On each side of a painting robot's wrist a small toothed belt runs in the open. It needs a cover against solvent mist, paint and fingers.

Measured from the wrist's bend axis, on the flat side of the wrist:
- The side face is 106 mm high. It runs from a round front, 53 mm ahead, to 220 mm behind.
- Pulleys up to 32 mm across sit on the axis and, behind it, at 171 mm on the right side and 114 mm on the left. They stand 16.2 mm off the face.
- On the left side, four plugs of the motors' leads also lie under the cover, 164 to 184 mm behind the axis and within 35 mm above and below it. They stand up to 17.5 mm off the face.
- M4 threads: 31 mm ahead at ±36 mm height; 70 mm behind at ±45; 214 mm behind at ±14.
- A gasket, 1.2 mm when squeezed, lies between.
- Inside pressure up to 2 kPa. The wrist works close to the parts being painted.
- One for each side, 600 a year.

The screw pattern is the same above and below the centre line, so one symmetrical cover fits both sides when it is turned round. That means one pattern and one spare part. I sand cast it in A356 and mill only the rim.

It is 22 mm deep with a 4 mm roof. With the gasket, the inside is 1.2 + 18 = 19.2 mm from the wrist's face, 3 mm clear of the pulleys and 19.2 − 17.5 = 1.7 mm clear of the plugs on the left, which set the depth. The long outer edges are bevelled by 11 mm, because the wrist works close to the parts. The sides have 4° of draft.

Each screw sits in a flute in the side wall, on a seat 5 mm thick, so no head stands out from the outline and a driver still gets straight in. Pressure pushes with roughly 0.002 × 273 × 106 = 58 N, about 10 N a screw; the screws are there to press the gasket evenly.

The part in build123d (millimetres):

```python
"""Belt cover, as it sits on the wrist's right side.

The origin is on the bend axis, in the middle of the wrist: x points outward, y ahead and z up.
The wrist's side face lies at x = 58, and the cover's rim at x = 59.2, on the squeezed gasket.
"""

import math
from functools import cache
from typing import NamedTuple
from build123d import *

DRAFT = 1.2
STOCK = 3
GASKET = 1.2
PITCH = {3: 0.5, 4: 0.7, 5: 0.8, 6: 1, 8: 1.25, 10: 1.5, 12: 1.75, 32: 1.5}
CLEAR = {3: 3.4, 4: 4.5, 5: 5.5, 6: 6.6, 8: 9, 10: 11, 12: 14}
COUNTERBORE = {3: 6, 4: 8, 5: 10, 6: 11, 8: 14, 10: 18}
CENTRE = ((0, 0),)
UP = (Align.CENTER, Align.CENTER, Align.MIN)
CUT = Mode.SUBTRACT


def sin(a):
    return math.sin(math.radians(a))


def cos(a):
    return math.cos(math.radians(a))


def tan(a):
    return math.tan(math.radians(a))


def ring(pcd, count, start=0, about=(0, 0)):
    """Points on a bolt circle."""
    return [(about[0] + pcd / 2 * cos(start + k * 360 / count), about[1] + pcd / 2 * sin(start + k * 360 / count)) for k in range(count)]


class Seam(NamedTuple):
    """A set of screws along an axis: their heads bear at seat, they enter the thread at mouth."""
    axis: str
    m: int
    length: int
    seat: float
    mouth: float
    at: list

    @property
    def way(self):
        return 1 if self.seat > self.mouth else -1

    @property
    def floor(self):
        """Where the full thread ends, two pitches past the screw's tip."""
        return self.seat - self.way * (self.length + 2 * PITCH[self.m])


FLUTE_W = 13
FORK_W = 116
FORK_REAR = -222
FORK_REAR_R = 36
BELT_COVER_H, BELT_COVER_DEPTH, BELT_COVER_WALL, BELT_COVER_EDGE = 105, 22, 4, 11
BELT_COVER_HOLES = [*ring(95, 1, 50), *ring(95, 1, -50)] + [(-70, 45), (-70, -45), (-214, 14), (-214, -14)]
RIGHT_COVER_SCREWS = Seam("x", 4, 14, FORK_W / 2 + GASKET + 5, FORK_W / 2, BELT_COVER_HOLES)


def spot(axis, h, p=(0, 0)):
    """The point h along an axis; p gives the other two coordinates, in the order x, y, z."""
    return Vector({"x": (h, *p), "y": (p[0], h, p[1]), "z": (*p, h)}[axis])


def facing(axis, h, way=1, p=(0, 0)):
    """A place at that point whose z looks along the axis, and whose x is the first of the other two."""
    return Location(Plane(spot(axis, h, p), x_dir=spot(axis, 0, (1, 0)), z_dir=spot(axis, way)))


def outline(plane, points):
    """A closed sketch through points (u, v) or (u, v, corner radius)."""
    if sum(p[0] * q[1] - p[1] * q[0] for p, q in zip(points, points[1:] + points[:1])) < 0:
        points = points[::-1]
    with BuildSketch() as sketch:
        Polygon(*[p[:2] for p in points], align=None)
        for u, v, *radius in points:
            if radius and radius[0]:
                fillet(sketch.vertices().sort_by_distance((u, v, 0))[0], radius[0])
    return plane * sketch.sketch.face()


def prism(axis, points, a, b, draft=0, mode=Mode.ADD):
    """An outline extruded from a to b; with draft it narrows toward b."""
    plane = Plane(facing(axis, a, 1 if b > a else -1))
    flip = round(plane.y_dir.dot(spot(axis, 0, (0, 1))))
    extrude(outline(plane, [(u, flip * v, *r) for u, v, *r in points]), abs(b - a), taper=draft, mode=mode)


def barrel(axis, d, a, b, at=CENTRE, mode=Mode.ADD):
    with Locations(*[facing(axis, min(a, b), 1, p) for p in at]):
        Cylinder(d / 2, abs(b - a), align=UP, mode=mode)


def turned(axis, profile, at=CENTRE, mode=Mode.ADD):
    """A profile of (radius, place along the axis[, corner radius]) revolved about each point."""
    with BuildPart(mode=Mode.PRIVATE) as one:
        revolve(outline(Plane.XZ, profile), Axis.Z)
    with Locations(*[facing(axis, 0, 1, p) for p in at]):
        add(one.part, mode=mode)


def drilled(seam, sunk_from=None):
    """Clearance holes for a seam, counterbored from a face if one is given."""
    barrel(seam.axis, CLEAR[seam.m], seam.seat, seam.mouth, seam.at, CUT)
    if sunk_from is not None:
        barrel(seam.axis, COUNTERBORE[seam.m], sunk_from, seam.seat, seam.at, CUT)


def flute(axis, at, out, a, b, width=FLUTE_W, mode=CUT):
    """A cast channel for a screw's head, from its floor at a; it opens toward out (degrees) and widens toward b."""
    local = [(30, width / 2), (-width / 2, width / 2, width / 2 - 0.2), (-width / 2, -width / 2, width / 2 - 0.2), (30, -width / 2)]
    prism(axis, [(at[0] + u * cos(out) - v * sin(out), at[1] + u * sin(out) + v * cos(out), *r) for u, v, *r in local], a, b, -DRAFT, mode)


def boss(axis, d, a, b, at, mode=Mode.ADD):
    """Round bosses with draft, d across at a and wider toward b."""
    turned(axis, [(0, a), (d / 2, a), (d / 2 + abs(b - a) * tan(DRAFT), b), (0, b)], at, mode)


def cheek_plan(height, rear, r):
    """An outline like that of the wrist's side: round about the bend axis, square with round corners behind."""
    half = height / 2
    return [(half, half, half - 0.2), (rear, half, r), (rear, -half, r), (half, -half, half - 0.2)]


BELT_COVER_RIM = FORK_W / 2 + GASKET


@cache
def belt_cover_form():
    top = BELT_COVER_RIM + BELT_COVER_DEPTH
    with BuildPart() as cover:
        prism("x", cheek_plan(BELT_COVER_H + 1, FORK_REAR + 1.5, FORK_REAR_R - 2), BELT_COVER_RIM - STOCK, top, 4)
        chamfer(cover.faces().sort_by(Axis.X)[-1].edges(), BELT_COVER_EDGE)
        for y, z in BELT_COVER_HOLES:
            flute("x", (y, z), math.copysign(50 if y > 0 else 90 if y > -100 else 180, z), RIGHT_COVER_SCREWS.seat, top + 1, 9.5)
    return cover.part


@cache
def belt_cover_room():
    rim, top, wall = BELT_COVER_RIM - STOCK, BELT_COVER_RIM + BELT_COVER_DEPTH, BELT_COVER_WALL
    with BuildPart() as room:
        prism("x", cheek_plan(BELT_COVER_H - 2 * wall - 2, FORK_REAR + 4 + wall, FORK_REAR_R - 2 - wall), rim, top - wall, 4)
        chamfer(room.faces().sort_by(Axis.X)[-1].edges(), BELT_COVER_EDGE - 2)
        boss("x", 16, rim, top, BELT_COVER_HOLES, CUT)
    return room.part


with BuildPart() as cover:
    add(belt_cover_form())
    add(belt_cover_room(), mode=CUT)
    barrel("x", 600, BELT_COVER_RIM - STOCK, BELT_COVER_RIM, mode=CUT)
    drilled(RIGHT_COVER_SCREWS)

result = cover.part
```
